- Stands on an air needle valve and holds the lower end of a glass flowmeter tube.
- Datum: the valve's horizontal axis. The valve is a 16 mm round body. From above it has a 12.1 mm hole, with its floor 6 mm over the axis. Air comes up through that floor by a 2 mm hole, 1.2 mm left of centre.
- The glass tube is 9 mm outside and 4.05 mm inside. Its end must stand 15.2 mm above the datum, on an O-ring 5.5 × 1.5 squeezed by a fifth.
- A 4 mm ball inside the tube sinks to the bottom at zero flow. Air must be able to lift it again.
- The tube's axis is 9 mm in front of a panel.
- Air at 0.3 bar; the joint to the valve stays tight for good.
- 200 needed each year.

The ball decides where the air comes in. A central hole would be shut by the resting ball. I drill the 2 mm passage 1.2 mm off centre, straight through and in line with the valve's own. The glass keeps the ball on the axis, so it rests on solid metal, 0.2 mm from the hole's edge, and the passage stays open beside it.

The socket is a 12 mm round, 13 mm long, turned from 316L, which welds well, and it clears the panel by 3 mm. It stands in the valve's hole and is TIG welded round.

The upper end has a bore of 9.4 mm, 5 mm deep, which gives the glass 0.2 mm all round. Its floor is 14 mm above the datum, so 1.2 mm stays for the 1.5 mm O-ring: the fifth that was asked. That floor is also 6 mm above the valve's surface, away from the weld's heat.

The part in CadQuery (millimetres):

```python
"""Tube socket. Z = 0 is its lower end, 6 mm above the valve's axis; X = Y = 0 is the glass tube's axis, and -X is left."""

import cadquery as cq

SOCKET_D = 12
SOCKET_H = 13
SOCKET_BORE = 9.4
SOCKET_DEEP = 5
PASSAGE_D = 2
PASSAGE_OFF = 1.2

result = (
    cq.Workplane("XY")
    .circle(SOCKET_D / 2)
    .extrude(SOCKET_H)
    .faces(">Z")
    .workplane(origin=(0, 0, 0))
    .hole(SOCKET_BORE, SOCKET_DEEP)
    .pushPoints([(-PASSAGE_OFF, 0)])
    .hole(PASSAGE_D)
)
```
